This part carries a pipette's disposable tip and houses its piston. Heights count from its lower end.

- Tip: 6.8 mm at 0, widening 0.07 mm per mm for 13 mm.
- Ejector sleeve, sliding around it: bore 8 mm at 12, 9.8 mm at 75, 15.2 mm from 80 to 99.
- Frame: M16 x 1 hole, 10.5 mm deep, face at 101; 20 mm room below it.
- Handle: lower edge at 93. With the sleeve off, the part must come out for washing.
- Piston: 9.27 mm, lower end from 102.5 down to 84. Its tapered tail, 3.7 mm at most, reaches 60 mm lower.
- Return spring: 5 mm outside, seat at 38.
- O-ring: 9 x 1.5 mm on the piston, underside at 106, squeezed about 11%. A bush with an 11.74 mm nose presses it down; its flange starts at 109.6.

Air must pass through. The end takes 30 N upwards and 20 N sideways. It is wiped with 70% ethanol. 100,000 a year.

One moulding holds tip, seal and cylinder in line. It is injection moulded in PVDF, which is tough and withstands ethanol.

The mould parts at the flange, so no seam crosses the tip's taper or the O-ring recess, where it would leak. The recess is 11.94 mm wide: (11.94 - 9.27)/2 = 1.34 mm for a 1.5 mm cord, an 11% squeeze. Its mouth flares to lead the ring in.

The cylinder is 10 mm wide, narrowing to 9.6 mm at 83, 1 mm below the piston's lowest point. Below it a bore of 6.1 to 5.4 mm guides the spring down to its ledge, and an air passage goes on to the end.

The shaft widens upwards inside the sleeve. Sideways load is worst at 78, where it is 9.4 mm outside and 6.1 mm inside: 20 x 78/67 = 23 MPa, about half of PVDF's yield.

An M16 x 1 thread, 8 mm long, and a 19 mm flange seat it on the frame. A 13 mm hexagon reaches 9.5 mm below the handle for a spanner.

CAD program (CadQuery, mm):

```python
"""Tip cone."""

from math import cos, radians, tan
import cadquery as cq

DRAFT = 0.5  # degrees
SLOPE = tan(radians(DRAFT))
PLAY = 0.2
PITCH = 1.5
OVERRUN = 0.5
STROKE = 10 * PITCH
BLOW_OUT = 3
TIP_L = 75
CONE_END = 6.8
TAPER = 0.07
TAPER_L = 13
TIP_SEAT = 9
CONE_L = 109
CONE_THREAD = 16
CONE_THREAD_L = 8
CONE_FLANGE_D, CONE_FLANGE_T, CONE_HEX, CONE_HEX_H = 19, 1.5, 13, 16  # the hexagon stands clear of the handle for a spanner
GLAND_D, GLAND_H, GLAND_LEAD, CHAMBER_D, SPRING_LEDGE = 11.94, 3, 1.2, 10, 38
SHAFT_D, CYLINDER_D, SPRING_BORE, AIR_BORE, CONE_FLARE = 9.4, 12.4, 5.4, 4.6, 4
PISTON_L = 39
BULKHEAD_H = 99
HEX_L = 34
NUT_H = 16.5
Z_CONE = TIP_L - TIP_SEAT
Z_HANDLE = 159
Z_NUT = Z_HANDLE + BULKHEAD_H - NUT_H
Z_SPINDLE = Z_NUT - OVERRUN
Z_PISTON = Z_SPINDLE - HEX_L - PISTON_L


def revolved(*points):
    """A round body about Z from its (radius, height) corners."""
    return cq.Workplane("XZ").polyline(points).close().revolve(360, (0, 0, 0), (0, 1, 0))


def drafted(outline, wide, narrow, draft=DRAFT):
    """An outline that is symmetric about X, drawn from height wide to height narrow."""
    plane = cq.Plane((0, 0, wide), (1, 0, 0), (0, 0, narrow - wide))
    return cq.Workplane(plane).placeSketch(outline).extrude(abs(narrow - wide), taper=draft)


def pin(d, wide, narrow):
    """A drafted peg or cored hole, d across at height wide."""
    return revolved((0, wide), (d / 2, wide), (d / 2 - SLOPE * abs(narrow - wide), narrow), (0, narrow))


def hexagon(across_flats):
    return cq.Sketch().regularPolygon(across_flats / 2 / cos(radians(30)), 6, angle=30)


seat, gland = CONE_L - CONE_THREAD_L, CONE_L - GLAND_H
flange, chamber = seat - CONE_FLANGE_T, Z_PISTON - STROKE - BLOW_OUT - 1 - Z_CONE
cone = (
    revolved((0, 0), (CONE_END / 2, 0), ((CONE_END + TAPER * TAPER_L) / 2, TAPER_L), (SHAFT_D / 2, chamber - 1 - CONE_FLARE),
             (CYLINDER_D / 2, chamber - 1), (CYLINDER_D / 2 + PLAY, flange), (CONE_FLANGE_D / 2, flange), (CONE_FLANGE_D / 2, seat),
             (CONE_THREAD / 2, seat), (CONE_THREAD / 2, CONE_L), (0, CONE_L))
    .faces("<Z").edges().fillet(0.3)
    .union(drafted(hexagon(CONE_HEX), flange, flange - CONE_HEX_H))
)
# O-ring gland, piston chamber, spring bore and air passage
cone = cone.cut(
    revolved((0, CONE_L), (GLAND_D / 2 + 0.4, CONE_L), (GLAND_D / 2, CONE_L - GLAND_LEAD), (GLAND_D / 2, gland), (CHAMBER_D / 2, gland),
             (CHAMBER_D / 2 - SLOPE * (gland - chamber), chamber), (SPRING_BORE / 2 + 0.35, chamber - CONE_FLARE), (SPRING_BORE / 2, SPRING_LEDGE),
             (0, SPRING_LEDGE))
).cut(pin(AIR_BORE, 0, SPRING_LEDGE))

result = cone
```
